A bearing's outer ring sits in a spherical seat and may tilt 2 degrees, but it mustn't creep round. This part stops it against the walls of a slot in the housing.

- Ring: sphere 52 mm, 60 HRC, with a drilled hole 2.0 across and 1.7 deep. The hole points at the sphere's centre, 7 degrees behind the ball plane.
- Slot: 20 mm wide at that height. Its end wall is 28 mm from the shaft's axis, and its roof is 0.5 mm in front of the ball plane.
- Load: the bearing's friction, about 0.1 N m, which is 4 N at the sphere.
- It must stay in place while the ring is swung into its seat.
- Outdoor use, with grease. 50,000 a year.

With only 4 N to resist, size follows from the hole and from handling. I head the pin from C10C wire in one blow, knurl it and plate it with zinc.

The shank is 2.02 mm before knurling and 2.1 over the knurl. Being soft, the knurl gives way in the hard hole and grips. The shank is 1.5 long, so the head seats before the shank touches the bottom, and a 0.2 chamfer leads it in.

The head is 3 mm across and 0.8 high. It stays more than 1 mm short of the slot's end wall. When the ring tilts, the head rises 0.9 mm and still passes under the slot's roof. Its top edge is rounded by 0.2.

The part in FreeCAD (millimetres):

```python
"""Stop pin."""

import FreeCAD as App
import Part
from FreeCAD import Vector

PIN_D, PIN_L, PIN_HEAD_D, PIN_HEAD_H, PIN_EDGE = 2.02, 1.5, 3, 0.8, 0.2  # the knurl raises the shank to 2.1


def level(part, z):
    """The edges that lie wholly at one height."""
    return [e for e in part.Edges if all(abs(v.Z - z) < 1e-3 for v in e.Vertexes)]


head = Part.makeCylinder(PIN_HEAD_D / 2, PIN_HEAD_H)
shank = Part.makeCylinder(PIN_D / 2, PIN_L, Vector(0, 0, -PIN_L))
pin = head.fuse(shank).removeSplitter()
pin = pin.makeFillet(PIN_EDGE, level(pin, PIN_HEAD_H))
pin = pin.makeChamfer(PIN_EDGE, level(pin, -PIN_L))

result = pin
Part.show(result)
```
